After a Venus lander's hull has been filled with nitrogen, the way to its fill valve has to be closed. That way is a 40 mm hole in the flat belly, with three M4 threaded holes evenly spaced on a 70 mm circle round its centre. The cover also carries an insulating plug, 39.4 mm across and 25 mm long, bonded to its upper face. The gas outside is at 490 °C and the same pressure acts on both sides. Nothing may hang more than 10 mm below the belly, because the ground comes close at landing. The hatch is opened only in the workshop, and two are needed a year.

With no pressure difference the hatch needs neither a seal nor a thick plate. It only holds up a light plug and keeps hot gas from flowing past it. A flat disc of titanium grade 2, 1.5 mm thick, does that, and laser cutting makes it complete with its holes.

The diameter is 90 mm. That puts the screw centres 10 mm from the edge and laps the belly by 25 mm all round the opening, a long narrow path for any draught. Three 4.5 mm holes on the 70 mm circle clear the M4 screws. The middle stays whole as the bonding face for the plug. With button heads the hatch stands less than 4 mm below the belly.

The part in CadQuery (millimetres):

```python
"""Valve hatch."""

import cadquery as cq

CLEAR = {1.6: 1.8, 3: 3.4, 4: 4.5, 5: 5.5, 6: 6.6, 8: 9, 10: 11}  # ISO 273 clearance holes
HATCH_D = 90
HATCH_T = 1.5
HATCH_PCD = 70
HATCH_HOLES = 3

hatch = (
    cq.Workplane("XY")
    .circle(HATCH_D / 2)
    .extrude(HATCH_T)
    .faces(">Z")
    .workplane(origin=(0, 0, HATCH_T))
    .polarArray(HATCH_PCD / 2, 0, 360, HATCH_HOLES)
    .hole(CLEAR[4])
)

result = hatch
```
